A hinged instrument lid weighs on its hinge with 0.38 N m when shut. A friction brake holds it at any angle; a spring should take about half the shut lid's moment off that brake. The lid opens by 65°, and the spring must still be lightly loaded there, so that it can't rattle.

Dimensions from the shaft's axis, in mm:
- Shaft: 8 across. Free length along it: 14.1, between a fixed post and a brake block on the lid.
- Fixed end: a 2.8 hole in a plate 10 thick, whose top lies 32 below the axis. The hole is centred 4.7 behind the axis and 1.1 from the post.
- Moving end: a 4 mm peg on the lid, 29.5 in front of the axis and level with it when shut. 6 of its length stand free beside the brake block.

One per instrument, 1,000 a year.

A torsion spring round the shaft fits the space and needs no brackets. It is coiled from 1.4 mm spring steel wire with 6.1 turns at a mean diameter of 10.8 mm. The coil is 11.2 mm long, within the 14.1 mm.

With its legs counted in, the rate is 206,000 x 1.4⁴/(10.8 x 10.8 x 6.84) = 990 N mm a turn, or 2.8 N mm a degree. It is wound by 73° when the lid is shut: 0.20 N m, just over half the weight. At 65° open, 8° remain, so it stays seated. Both angles count from the free spring, which must be coiled with its legs 147° apart; the program draws it fitted and 20° tighter.

Closing winds it tighter. The inside shrinks from 9.4 to about 9.1 mm, still clear of the shaft. The bending stress then is about 830 MPa with the curvature counted in, well under half the strength of such wire.

One leg, 38 mm long, stands 6 mm deep in the plate's hole. The other, 33 mm, passes under the peg and lifts it with about 7 N.

CAD program (CadQuery, mm):

```python
"""Lid spring. Closing the lid winds it tighter.

Drawn fitted, with the lid 53 degrees open and the spring already wound by 20: its legs stand 127 degrees apart here, and 147 when it is free.
z runs along the shaft's axis from the fixed leg toward the brake block, x points to the back and y up.
"""

import math
import cadquery as cq

HINGE_Y = 142
LID_OPEN = 53
PEG_Y = 112.5
COIL_R = 5.4
COIL_WIRE = 1.4
COIL_PITCH = 1.6
COIL_TURNS = 6
COIL_LEGS = (38, 33)
COIL_LEG = LID_OPEN - math.degrees(math.asin((COIL_R + COIL_WIRE / 2 + 2) / (HINGE_Y - PEG_Y)))  # slope of the leg under the peg
COIL_ANGLE = 360 * COIL_TURNS + 90 - COIL_LEG
COIL_L = COIL_PITCH * COIL_ANGLE / 360

path = cq.Wire.makeHelix(COIL_PITCH, COIL_L, COIL_R)
coil = (
    cq.Workplane(cq.Plane((COIL_R, 0, 0), (1, 0, 0), (0, 2 * math.pi * COIL_R, COIL_PITCH)))
    .circle(COIL_WIRE / 2)
    .sweep(path, isFrenet=True)
)

spring = coil
for side, leg in zip(("<Z", ">Z"), COIL_LEGS):
    end = coil.faces("%PLANE").faces(side).val()
    way = end.normalAt()
    along = cq.Vector(way.x, way.y, 0).normalized() * leg
    spring = spring.union(cq.Workplane(obj=cq.Solid.extrudeLinear(end, along)))

result = spring
```
